This upright rib stiffens the rear half of a welded lift column and carries a guide rail on each flank. From its foot and its welded edge: a steel plate runs along that edge to 409 mm height, and a steel foot lies below. The rails are 23 wide and 365 long and start 12 up; their near edges lie 19.5 from the welded edge and their bases 20 apart. M6 rail screws, 30 apart, enter 10.4 mm. From 409 to 423 a cap plate surrounds the rib with a slot 20.4 wide that is clear from 19.5 outward. An M5 earth connection is wanted 257 up, on the free edge. A drive stands 64 mm from the welded edge. If the mandrel jams, each rail brings 485 N m in the rib's plane. One per column, 40 columns a year.

It is welded to steel plates, so it is S235 flat bar. That is not stocked 23 thick, so a 25 × 50 mm bar is milled to 23 × 50, sawn to 423 and notched.

Welding pulls the bar out of true. The rail seats are therefore milled after stress relief, 1.5 mm into each flank, which leaves 20 mm between them. The bar stays 23 thick along the weld, and the step becomes a shoulder that each rail lies against. The seats start 5.5 mm up with a 6.5 mm cutter radius, so the shoulder is straight from 12 mm, where the rails begin.

Screws from both sides would meet in a 20 mm web, since 2 × 10.4 is more than 20. The two hole rows are offset by 15 mm.

At the top, the first 19.5 mm of depth is cut away over 15 mm, and only the 20 mm part enters the cap's slot. In a jam, 970 N m on the 20 × 50 section alone gives about 120 MPa, half the yield. The earth thread is M5, 10 deep.

CAD program (build123d, mm):

```python
"""Rear web."""

from build123d import *

X = Vector(1, 0, 0)
Y = Vector(0, 1, 0)
IN_FACE = (Align.CENTER, Align.CENTER, Align.MAX)
SIDES = (-1, 1)
PITCH = {3: 0.5, 4: 0.7, 5: 0.8, 6: 1.0, 8: 1.25}
TAP_DRILL = {3: 2.5, 4: 3.3, 5: 4.2, 6: 5.0, 8: 6.8}
ROLLER_RAIL = [(11.5, 0), (11.5, 6.2), (8, 9.7), (8, 16.7), (11.5, 20.2), (11.5, 22.2), (10, 23.6)]
ROLLER_RAIL_W = 2 * ROLLER_RAIL[0][0]
ROLLER_PITCH = 30
GUIDE_Y = 73  # from the column's middle to the middle of each lift rail
BASE_Z = 100
BASE_T = 14
BASE_TOP = BASE_Z + BASE_T
COLUMN_T = 10
COLUMN_GAP = 32
WEB_T = 20
WEB_DEPTH = 50
WEB_Y = COLUMN_GAP + COLUMN_T
WEB_SHOULDER, SEAT_FOOT, WEB_NOTCH = 1.5, 5.5, 15  # the bar stays whole along its welds, and each lift rail lies against that shoulder
SHOULDER_Y = GUIDE_Y - ROLLER_RAIL_W / 2
FOOT_T = 9
FOOT_TOP = BASE_TOP + FOOT_T
CAP_Z = 532
CAP_T = 14
CAP_TOP = CAP_Z + CAP_T
LIFT_RAIL_Z = 135
LIFT_RAIL_L = 365
LIFT_RAIL_HOLES = [10 + ROLLER_PITCH * k - LIFT_RAIL_L / 2 for k in range(12)]  # left and right rails lie end for end, so their screws miss
LIFT_RAIL_MID = LIFT_RAIL_Z + LIFT_RAIL_L / 2
COLUMN_EARTH_Z = 380


def facing(normal, points):
    """Places on a face, with z pointing out of the metal."""
    return [Plane(p, z_dir=normal).location for p in points]


def drilled(places, d, depth):
    with Locations(*places):
        Cylinder(d / 2, depth, align=IN_FACE, mode=Mode.SUBTRACT)


def blind_thread(places, size, depth):
    drilled(places, size, depth)
    drilled(places, TAP_DRILL[size], depth + 3 * PITCH[size])


def slab(x0, x1, y0, y1, z0, z1, mode=Mode.ADD):
    with Locations(((x0 + x1) / 2, (y0 + y1) / 2, (z0 + z1) / 2)):
        Box(abs(x1 - x0), abs(y1 - y0), abs(z1 - z0), mode=mode)


def pocket(plane, at, w, h, r, depth):
    """A milled pocket with round corners, sunk into the face that plane lies on."""
    with BuildSketch(plane) as outline:
        with Locations(*at):
            RectangleRounded(w, h, r)
    extrude(outline.sketch, amount=-depth, mode=Mode.SUBTRACT)


SIDE = Plane.YZ  # sketches in (y, z); it faces +x
size = 5
heights = [COLUMN_EARTH_Z]

h, bar, shoulder = CAP_TOP - FOOT_TOP, WEB_T + 2 * WEB_SHOULDER, SHOULDER_Y - WEB_Y
with BuildPart() as p:
    with BuildSketch():
        Rectangle(bar, WEB_DEPTH, align=(Align.CENTER, Align.MIN))
    extrude(amount=h)
    slab(-bar, bar, 0, shoulder, h - WEB_NOTCH, h, Mode.SUBTRACT)
    for flank in (bar / 2, -WEB_T / 2):
        pocket(SIDE.offset(flank), [(shoulder + WEB_DEPTH / 2, SEAT_FOOT + h)], WEB_DEPTH, 2 * h, 6.5, WEB_SHOULDER)
    drilled(facing(X, [(WEB_T / 2, GUIDE_Y - WEB_Y, LIFT_RAIL_MID + s * z - FOOT_TOP) for z in LIFT_RAIL_HOLES for s in SIDES]), 6, WEB_T)
    blind_thread(facing(Y, [(0, WEB_DEPTH, z - FOOT_TOP) for z in heights]), size, 10)

result = p.part
```
